This bracket carries a 24 kg servo motor and a small air brake on a machine bed. Positions run from the motor's flange face and shaft axis, seen from the front.
- Bed: 116 mm below the axis; tapped holes M12 or M10, 83 mm to each side, 36 and 196 mm behind the face. Sideways adjustment at least 15 mm, bolts reachable.
- Motor, behind the face: 180 mm square; its 114.3 h7 pilot stands 6 mm ahead of the face. Four M12 screws on a 200 mm circle, at 45 degrees, come from behind, reach 12 mm past the face and are drawn to 40 N m.
- Brake: a flat parallel to a radius leaning 30 degrees left, 19 mm to its left. M5 screws at 123.5 and 141 mm out, 9 mm ahead of the face, reaching 7 mm in.
- A 157 mm disc turns 26.5 mm ahead.
- Belt pull: 950 N to the right, 45.5 mm ahead.
- At most 5 kg; 400 a year; coolant mist.

The mass limit rules out iron, and 400 a year suits sand casting, so it is A356. A 12 mm plate stands on a foot 19.5 mm thick at its root, tied by two gussets, 13.4 mm thick at the plate. The belt tips it with only 950 × 116 / 166 = 660 N a side.

A raised seat makes the plate 15 mm thick where the motor bolts on, so the M12 screws find 12 mm of full thread. On the motor's side it is also all that has to be faced.

The foot's slots are 30 by 13 mm, across the shaft, and give 17 mm of adjustment. At the outer end of a front slot the bolt's washer would foul the gusset. A window through each gusset lets washer and spanner in, and the front washer seats are milled out through it. All four seats are cut 39 mm wide and are flat for 26 mm between the cutter's radii, since a 24 mm M12 washer can stand 1 mm to either side of the slot's middle. A cut of 34.5 mm would leave only 21.5 mm of flat, and the washer would ride up on the radii. The gussets end 1.5 mm short of the rear seats' cutter.

The ear rises 37 mm above the plate, and its flank is milled, with a shallow run-out for the cutter in the plate's top. Between the gussets the walls have 1 degree of draft away from the plate. The outer sides have it too, since without it they would tear the sand over the 237 mm draw: they stand 102 mm from the axis at the foot's rear end and 106.1 mm at the plate's front, with windows and washer seats cut right through them. The plate's upright front edges lie in the mould's parting and are broken in fettling. The brake's upper air tube passes the left one about 60 mm below the axis and would press on it by 1.5 mm, so whoever lays the tubes is asked to lead it 5 mm further left there. The bracket weighs about 4.4 kg.

The model, in CadQuery:

```python
"""Bracket. x runs to the right, y rearward, z up. The origin lies on the bed, under the shaft axis, in the plate's front face:
the motor's flange face is at y = 15 and the shaft axis at z = 116."""

import math
import cadquery as cq

PITCH = {3: 0.5, 4: 0.7, 5: 0.8, 8: 1.25, 10: 1.5, 12: 1.75}
TAP_DRILL = {3: 2.5, 4: 3.3, 5: 4.2, 8: 6.8, 12: 10.2}
DRILL_POINT = 140
LEAD = 0.5  # lead-in chamfer
AXIS_H = 116
HALF_W, TOP, PLATE = 102, 201, 12  # HALF_W is taken at the foot's rear end
FOOT, FOOT_L = 19.5, 237  # thickness at the plate, length
GUSSET, GUSSET_TOP_L, GUSSET_L, GUSSET_END_H = 9.5, 51, 190, 57  # GUSSET is taken inward from HALF_W; the outer draft adds 3.9 at the plate
WINDOW_FROM, WINDOW_TO, WINDOW_TOP, WINDOW_R = 27, 96, 68, 12
EAR_TOP, RUN_OUT, RUN_OUT_DEEP, RUN_OUT_R = 238, 11, 0.5, 3  # the cutter of the ear's flank runs out in the plate's top
DRAFT, EDGE_R, INSIDE_R, CAST_STOCK, BOLT_SINK_D = 1, 2, 9, 2.5, 13
FACE_Y, SEAT_W, SEAT_R, PILOT_BORE = 15, 164, 14, 114.4  # machined seat of the motor's flange and pilot
SLOT_YS, SLOT_X, SLOT_L, SLOT_W = (51, 211), 83, 30, 13
SPOT_W, SPOT_DEEP, SPOT_IN, SPOT_R = 32.5, 1.8, 61, 6.5  # milled seats along the whole slot, flat for SPOT_W - SPOT_R
BOLT_CIRCLE = 200
BRAKE_ANGLE = 30
MOUNT_TOP = 147.5
MOUNT_LEG = 6.5
MOUNT_SCREWS, MOUNT_SCREW_Y = (6.5, 24), PLATE / 2  # the screws' distances below the mount's top
MOUNT_THREAD = 5
MOUNT_DEEP = 9
CYL_W = 25
FLANK = -CYL_W / 2 - MOUNT_LEG  # the ear's flank, from the brake's axis


def sin(degrees):
    return math.sin(math.radians(degrees))


def cos(degrees):
    return math.cos(math.radians(degrees))


def tan(degrees):
    return math.tan(math.radians(degrees))


def circle_of(diameter, count, first=0.0):
    """Evenly spaced places on a pitch circle."""
    return [(diameter / 2 * cos(first + 360 * k / count), diameter / 2 * sin(first + 360 * k / count)) for k in range(count)]


def outline(corners):
    """A sketch through corners (u, v) or (u, v, radius)."""
    points = [c[:2] for c in corners]
    sketch = cq.Sketch().polygon([*points, points[0]])
    for u, v, radius in (c for c in corners if len(c) > 2):
        sketch = sketch.vertices(cq.selectors.NearestToPointSelector((u, v, 0))).fillet(radius).reset()
    return sketch


def drill_depth(d, deep):
    return deep + 3 * PITCH[d]


def tapped(d, deep):
    """What a blind tapped hole takes away, from z = 0 down."""
    core, end = TAP_DRILL[d], drill_depth(d, deep)
    return (
        cq.Workplane("XZ")
        .polyline([(0, 0), (d / 2, 0), (d / 2, -deep), (core / 2, -deep), (core / 2, -end), (0, -end - core / 2 / tan(DRILL_POINT / 2))])
        .close()
        .revolve(360, (0, 0, 0), (0, 1, 0))
    )


BOLTS = circle_of(BOLT_CIRCLE, 4, 45)


def foot_top(y):
    return FOOT - (y - PLATE) * tan(DRAFT)


def side_x(y):
    """Half the width over the drafted outer sides."""
    return HALF_W + (FOOT_L - y) * tan(DRAFT)


def spot_height(y):
    return round(foot_top(y) - SPOT_DEEP, 1)


def brake_point(across, out):
    """x and z of a point that lies across from the brake's axis, and out from the shaft along it."""
    return across * cos(BRAKE_ANGLE) - out * sin(BRAKE_ANGLE), AXIS_H + across * sin(BRAKE_ANGLE) + out * cos(BRAKE_ANGLE)


def flank_x(z, across=FLANK):
    return across / cos(BRAKE_ANGLE) - (z - AXIS_H) * tan(BRAKE_ANGLE)


def bracket_body(flank=FLANK):
    """Plate, foot, gussets and ear, drafted away from the plate on top, outside and between the gussets. flank places the ear's machined face."""
    wide, narrow = side_x(-1), side_x(FOOT_L + 1)  # just beyond both ends
    side = [(0, 0), (FOOT_L, 0), (FOOT_L, foot_top(FOOT_L)), (GUSSET_L, foot_top(GUSSET_L), 4), (GUSSET_L, GUSSET_END_H, 8),
            (GUSSET_TOP_L, TOP - GUSSET_TOP_L * tan(DRAFT), 8), (0, TOP)]
    body = cq.Workplane("YZ").placeSketch(outline(side)).extrude(wide, both=True)
    low = TOP - 10
    ear = (
        cq.Workplane("XZ")
        .polyline([(-wide, low), (flank_x(low, flank), low), (flank_x(EAR_TOP, flank), EAR_TOP), (-wide, EAR_TOP)])
        .close()
        .extrude(-PLATE)
    )
    body = body.union(ear)
    body = body.edges("|X").filter(lambda e: abs(e.Center().y - PLATE) < 0.01).edges("<Z").fillet(4)
    drafted = (
        cq.Workplane("XY")
        .polyline([(-wide, -1), (wide, -1), (narrow, FOOT_L + 1), (-narrow, FOOT_L + 1)])
        .close()
        .extrude(EAR_TOP + 1, both=True)
    )
    body = body.intersect(drafted)  # drafts the outer sides

    # The upright edges at the front, in the mould's parting, and at the foot's rear end stay plain.
    def is_rim(edge):
        c = edge.Center()
        return abs(abs(c.x) - side_x(c.y)) < 0.01 and 1 < c.y < FOOT_L - 1 and 5 < c.z < EAR_TOP - 1

    return body.edges().filter(is_rim).fillet(EDGE_R).cut(bracket_room())


def bracket_room():
    """The room between the gussets."""
    def section(y):
        half = HALF_W - GUSSET + (y - PLATE) * tan(DRAFT)
        return outline([(-half, foot_top(y), INSIDE_R), (half, foot_top(y), INSIDE_R), (half, EAR_TOP + 20), (-half, EAR_TOP + 20)])

    rear = FOOT_L + 5
    room = (
        cq.Workplane("XZ", origin=(0, PLATE, 0))
        .placeSketch(section(PLATE), section(rear).moved(cq.Location((0, 0, PLATE - rear))))
        .loft(ruled=True)
    )
    return room.faces("<Y").edges().filter(lambda e: e.Center().z < EAR_TOP).fillet(INSIDE_R - 1)


def bracket_casting(flank=FLANK, face=FACE_Y):
    """With the raised seat of the motor's flange."""
    seat = (
        cq.Workplane("ZX", origin=(0, PLATE, AXIS_H))
        .placeSketch(cq.Sketch().rect(SEAT_W, SEAT_W).vertices().fillet(SEAT_R).reset())
        .extrude(face - PLATE, taper=10)
    )
    reach = SEAT_W / 2 + 1
    seat_foot = cq.selectors.BoxSelector((-reach, PLATE - 0.1, AXIS_H - reach), (reach, PLATE + 0.1, AXIS_H + reach), boundingbox=True)
    return bracket_body(flank).union(seat).edges(seat_foot).fillet(EDGE_R)


def bracket_windows():
    corners = [(WINDOW_FROM, foot_top(WINDOW_FROM), 3), (WINDOW_TO, foot_top(WINDOW_TO), 3), (WINDOW_TO, WINDOW_TOP, WINDOW_R), (WINDOW_FROM, WINDOW_TOP, WINDOW_R)]
    return cq.Workplane("YZ").placeSketch(outline(corners)).extrude(side_x(0) + 1, both=True)


def run_out():
    """The cutter's way down the ear's flank."""
    floor, sky = TOP - RUN_OUT_DEEP, EAR_TOP + 5
    return [(flank_x(sky), sky), (flank_x(floor), floor, RUN_OUT_R), (flank_x(floor) + RUN_OUT, floor, RUN_OUT_R), (flank_x(floor) + RUN_OUT, sky)]


bracket = bracket_casting(flank=FLANK + CAST_STOCK).cut(bracket_windows())
bracket = bracket.cut(cq.Workplane("XZ").placeSketch(outline(run_out())).extrude(-FACE_Y))

spot_h = 3 * SPOT_R
spots = (
    cq.Workplane("YZ", origin=(SPOT_IN, 0, 0))
    .placeSketch(
        cq.Sketch()
        .push([(y, spot_height(y) + spot_h / 2) for y in SLOT_YS])
        .rect(SPOT_W + SPOT_R, spot_h)
        .reset()
        .vertices()
        .fillet(SPOT_R)
        .reset()
    )
    .extrude(side_x(0) - SPOT_IN)
)
bracket = bracket.cut(spots).cut(spots.mirror("YZ"))

slots = (
    cq.Workplane("XY")
    .pushPoints([(side * SLOT_X, y) for side in (1, -1) for y in SLOT_YS])
    .slot2D(SLOT_L, SLOT_W)
    .extrude(FOOT)
)
bracket = bracket.cut(slots)

bores = (
    cq.Workplane("XZ", origin=(0, 0, AXIS_H))
    .circle(PILOT_BORE / 2)
    .pushPoints(BOLTS)
    .circle(12 / 2)
    .extrude(-FACE_Y)
)
bracket = bracket.cut(bores)
bracket = (
    bracket.edges("%CIRCLE")
    .filter(lambda e: abs(e.radius() - PILOT_BORE / 2) < 0.01 and abs(e.Center().y - FACE_Y) < 0.01)
    .chamfer(LEAD)
)
bracket = (
    bracket.edges("%CIRCLE")
    .filter(lambda e: abs(e.radius() - 12 / 2) < 0.01 and abs(e.Center().y) < 0.01)
    .chamfer((BOLT_SINK_D - 12) / 2)
)

for below in MOUNT_SCREWS:
    x, z = brake_point(FLANK, MOUNT_TOP - below)
    screw = cq.Location((x, MOUNT_SCREW_Y, z), (0, 90 - BRAKE_ANGLE, 0))
    bracket = bracket.cut(cq.Workplane(obj=tapped(MOUNT_THREAD, MOUNT_DEEP).val().moved(screw)))

result = bracket
```
